This part joins the tubular body of a pool cleaner to its frame, leads water in, and seats a soft valve. Heights run up the tube's axis from the frame's seat.

- Frame: seat 4 mm thick with a 26.7 mm hole, in a socket of 46.2 mm bore. Two 2.9 x 13 tapping screws come up through it, 16.5 mm either side of the axis.
- Body, in ASA: its mouth is at 42, with a bore of 49.5 mm narrowing to 49.2 at 58.5; outside 52.6. Six windows, 48.5 to 52.5 high, lie three a side, on the same two sides as the screws, at -19, -5 and 21.5 mm across, 3, 4.5 and 3 mm wide.
- Valve: a soft flange, 37.4 mm across and 5 thick with a 24.6 mm mouth, seals at 17. A 37.4 mm sleeve presses on it.
- The joint to the body is permanent and tight at 0.4 bar.
- 100 N pull along the axis; flow 6 m³/h.
- Chlorine, sun, 0 to 45 °C.
- 40,000 a year.

A permanent, tight joint to an ASA body points to ASA and solvent cement. The cone is injection moulded in split halves on an upper and a lower core.

Its plug enters the body with 0.1 mm of play a side, which the cement fills. Six barbs, 0.46 mm high, catch in the windows by about 0.34 mm. Both rings are closed and would split over high barbs, so these only hold the lap while it sets.

The valve's flange lies on a floor at 17, in a 37.7 mm bore that also guides the sleeve. A loose nose, 24.3 mm across and 8 mm long, centres the valve's mouth. The inlet is 21.6 mm wide at the floor and runs down into the frame's hole.

The foot is hollow, with walls of about 2.3 mm, except for two screw bosses. About 6 mm of full thread shares the pull: 50 / (π x 2.9 x 6) = 0.9 MPa.

CAD program (build123d, mm):

```python
"""Lower cone. Snapped and cemented into the body, and screwed down on the frame's socket. The diaphragm seals on its floor, round a loose nose."""

import math
from build123d import *

CORE_DRAFT = 0.6
CORE_SLOPE = math.tan(math.radians(CORE_DRAFT))
SHOULDER_SLOPE = math.tan(math.radians(2.5))  # shoulders that split halves form
FIT = 0.15  # play a side between mouldings
LATCH_PLAY = 0.3  # behind a catch, so that it drops in whatever the sizes' scatter
MOUTH_AT = 20
BODY_AT = 62
SEAT_T = 4
SCREW_D = 2.9
SCREW_Y = 16.5
PILOT_HOLE_D = 2.4
BOSS_W = 5.6
BAND_R = 26.3
BELL_R = 24.6
BELL_LEN = 16.5
CATCH_Z, CATCH_LEN = 6.5, 4
CATCHES = [(-5, 4), (-19, 2.5), (21.5, 2.5)]  # place across the tube, width
STUB_BORE_R = 18.85
CONE_LEN = BODY_AT - MOUTH_AT
CONE_FLANGE_R, CONE_FLANGE_T, CONE_NECK_R, CONE_NECK_Z = 22.3, 2, 20, 13
CONE_WALL, CONE_BARB, PLUG_PLAY = 2.3, 0.55, 0.1
INLET_R, INLET_BORE_R, FLOOR_Z, NOSE_LEN = 13.2, 10.8, 17, 8
FLANGE_T = 5
MOUTH_R = 12.3


def rounded(corners, plane=Plane.XY):
    """A closed outline through corners (u, v) or (u, v, radius)."""
    with BuildSketch() as sketch:
        with BuildLine():
            FilletPolyline([c[:2] for c in corners], radius=[c[2] if len(c) > 2 else 0 for c in corners], close=True)
        make_face()
    face = sketch.face()
    return plane * (face if face.normal_at().Z > 0 else -face)


def section(corners):
    """Half a section through the z axis, to revolve."""
    return rounded(corners, Plane.XZ)


def catch_places():
    """Three catches on each side: place across the tube, side, width."""
    return [(x, side, w) for x, w in CATCHES for side in (1, -1)]


def cone_hollow():
    """The room between the cone's neck and its inlet, less the two screw bosses"""
    neck, top = CONE_NECK_R - CONE_WALL, FLOOR_Z - CONE_WALL
    with BuildPart() as room:
        revolve(section([(INLET_R, 0), (neck, 0), (neck - 0.2, top, 0.6), (INLET_R + 0.2, top, 0.6)]), Axis.Z)
        extrude(section([(-BOSS_W / 2, 0), (BOSS_W / 2, 0), (BOSS_W / 2 + 0.2, top), (-BOSS_W / 2 - 0.2, top)]), CONE_NECK_R, both=True, mode=Mode.SUBTRACT)
        with GridLocations(0, 2 * SCREW_Y, 1, 2):
            Cone(PILOT_HOLE_D / 2, PILOT_HOLE_D / 2 - top * CORE_SLOPE, top, align=(Align.CENTER, Align.CENTER, Align.MIN))
            Cone(SCREW_D / 2 + 0.1, PILOT_HOLE_D / 2 - 0.1, 0.7, align=(Align.CENTER, Align.CENTER, Align.MIN))
    return room.part


plug, end = BELL_R - PLUG_PLAY, CONE_LEN + BELL_LEN - 0.5
root, catch = plug + BELL_LEN * CORE_SLOPE, CONE_LEN + CATCH_Z + LATCH_PLAY
nose, tip = MOUTH_R - FIT, FLOOR_Z + NOSE_LEN
inlet = [(INLET_BORE_R + (FLOOR_Z + SEAT_T) * CORE_SLOPE, -SEAT_T, 1.2), (INLET_R - 0.5, -SEAT_T), (INLET_R - 0.05, 0.6 - SEAT_T), (INLET_R, 0)]
flange = [(CONE_FLANGE_R, 0, 0.4), (CONE_FLANGE_R, CONE_FLANGE_T, 0.6), (CONE_NECK_R, CONE_FLANGE_T + 2 * SHOULDER_SLOPE, 0.5)]
outside = [(CONE_NECK_R, CONE_NECK_Z, 5), (BAND_R - 0.1, CONE_LEN - 1.5 * SHOULDER_SLOPE, 0.3), (root, CONE_LEN), (plug, end - 1), (plug - 0.5, end)]
inside = [(plug - 1.6, end), (plug - 1.6 - 20 * CORE_SLOPE, CONE_LEN - 3, 10), (STUB_BORE_R + 0.1, FLOOR_Z + FLANGE_T + 1), (STUB_BORE_R, FLOOR_Z)]
floor = [(nose, FLOOR_Z, 0.4), (nose - 0.1, tip - 2), (nose - 0.6, tip), (INLET_BORE_R + 0.1, tip), (INLET_BORE_R, FLOOR_Z)]
barb = [(plug - 0.5, catch), (plug + CONE_BARB, catch), (plug + CONE_BARB, catch + 0.8), (plug - 0.5, catch + CATCH_LEN)]
with BuildPart() as cone:
    revolve(section(inlet + flange + outside + inside + floor), Axis.Z)
    add(cone_hollow(), mode=Mode.SUBTRACT)
    for x, way, w in catch_places():
        with BuildPart():
            revolve(section(barb), Axis.Z)
            with Locations((x, way * BAND_R / 2, 0)):
                Box(w - 0.3, BAND_R, 2 * end, mode=Mode.INTERSECT)

result = cone.part
```
